A small electric gripper has to sit on a robot's tool flange, and this part joins the two.

The flange is to ISO 9409-1-50-4-M6: a 63 mm outside pilot standing 6 mm proud of a 76 mm shoulder, four M6 threads on a 50 mm circle, and a 6 mm dowel hole on the same circle, midway between two threads.

The gripper's foot is a flat rectangle, 55 x 29 mm, centred on the flange. It has one M4 thread in the middle of each 55 mm wide side, 7.5 mm above the foot. There are no threads from below.

Allow for 50 N sideways at the fingertips, 118 mm above the gripper's foot. Oil and coolant mist reach the part. Keep it light, since it counts against the arm's payload. Yearly need: 100.

The gripper can only be held by its sides, so the part is a disc with two upright lugs. I turn it from 6061 with a 44 mm stub on top, and mill the lugs from the stub. Anodising protects it from coolant.

The disc is 6 mm thick and 70 mm across. A skirt reaches 5.5 mm down over the 63 mm pilot and centres the part. As the pilot is 6 mm high, the disc seats on the flange's face and the skirt never touches the shoulder.

The gripper covers part of the four M6 heads, so they are countersunk flush. A dowel pressed into the disc sets the angle.

The lugs stand 29 mm apart, each 14 mm wide, 5 mm thick and 13 mm high. The side load makes 50 x 118 = 5.9 N m, or about 200 N on one lug. Across its 4.5 mm hole that is a pull of 200 / (9.5 x 5) = 4 MPa.

The part in FreeCAD (millimetres):

```python
"""Adapter."""

import FreeCAD as App
import Part
from FreeCAD import Vector

LEAD_IN = 0.5
DOWEL_GRIP = 0.02
ISO_PILOT = 63
ISO_PILOT_H = 6
ISO_PCD = 50
ADAPTER_D, ADAPTER_T, LUG_W, LUG_T, LUG_H, LUG_SCREW_Z = 70, 6, 14, 5, 13, 7.5
GRIPPER = (55, 29, 86)
CLEAR = {2.5: 2.9, 3: 3.4, 4: 4.5, 5: 5.5, 6: 6.6, 8: 9, 10: 11}


def pos(x, y, z):
    return App.Placement(Vector(x, y, z), App.Rotation())


def rot(axis, angle):
    return App.Placement(Vector(0, 0, 0), App.Rotation(axis, angle))


def circle_of(pcd, count, z=0, start=0):
    """Places evenly spaced on a pitch circle."""
    return [rot(Vector(0, 0, 1), start + 360 * k / count) * pos(pcd / 2, 0, z) for k in range(count)]


def half_section(profile):
    """(radius, z) round a profile of (diameter, z) or (diameter, z, chamfer)."""
    points, out = [Vector(p[0] / 2, 0, p[1]) for p in profile], []
    for k, (point, given) in enumerate(zip(points, profile)):
        sides = (points[k - 1], points[(k + 1) % len(points)])
        out += [point + (side - point).normalize() * given[2] for side in sides] if len(given) > 2 else [point]
    return out


def turned(profile):
    """Revolves a profile about the z axis."""
    points = half_section(profile)
    section = Part.Face(Part.makePolygon(points + points[:1]))
    return section.revolve(Vector(0, 0, 0), Vector(0, 0, 1), 360)


def block(x, y, z):
    """A box between limits; a single number is a width about the middle."""
    spans = [sorted(s) if isinstance(s, tuple) else (-s / 2, s / 2) for s in (x, y, z)]
    return Part.makeBox(*(b - a for a, b in spans), Vector(*(a for a, b in spans)))


def drilled(places, d, depth):
    """Holes down the -z of each place; at a thread's diameter, tapped through."""
    hole = Part.makeCylinder(d / 2, depth, Vector(0, 0, -depth))
    return [hole.transformed(place.toMatrix()) for place in places]


def countersunk(places, d, depth):
    """Holes for ISO 10642 screws."""
    head = Part.makeCone(d / 2, 1.12 * d, 0.62 * d, Vector(0, 0, -0.62 * d))
    return drilled(places, CLEAR[d], depth) + [head.transformed(place.toMatrix()) for place in places]


adapter_profile = [
    (0, 0),
    (ISO_PILOT, 0),
    (ISO_PILOT, 0.5 - ISO_PILOT_H, LEAD_IN),
    (ADAPTER_D, 0.5 - ISO_PILOT_H, LEAD_IN),
    (ADAPTER_D, ADAPTER_T, LEAD_IN),
    (0, ADAPTER_T),
]

LUG_SCREWS = [
    rot(Vector(0, 0, 1), a) * pos(0, GRIPPER[1] / 2 + LUG_T, ADAPTER_T + LUG_SCREW_Z) * rot(Vector(1, 0, 0), -90)
    for a in (0, 180)
]

adapter = turned(adapter_profile)
lugs = [
    block(LUG_W, (side * GRIPPER[1] / 2, side * (GRIPPER[1] / 2 + LUG_T)), (ADAPTER_T, ADAPTER_T + LUG_H))
    for side in (-1, 1)
]
adapter = adapter.multiFuse(lugs).removeSplitter()

holes = countersunk(circle_of(ISO_PCD, 4, ADAPTER_T, 45), 6, ADAPTER_T)
holes += drilled([pos(ISO_PCD / 2, 0, ADAPTER_T)], 6 - DOWEL_GRIP, ADAPTER_T)
holes += drilled(LUG_SCREWS, CLEAR[4], LUG_T)
for hole in holes:
    adapter = adapter.cut(hole)

result = adapter.removeSplitter()
Part.show(result)
```
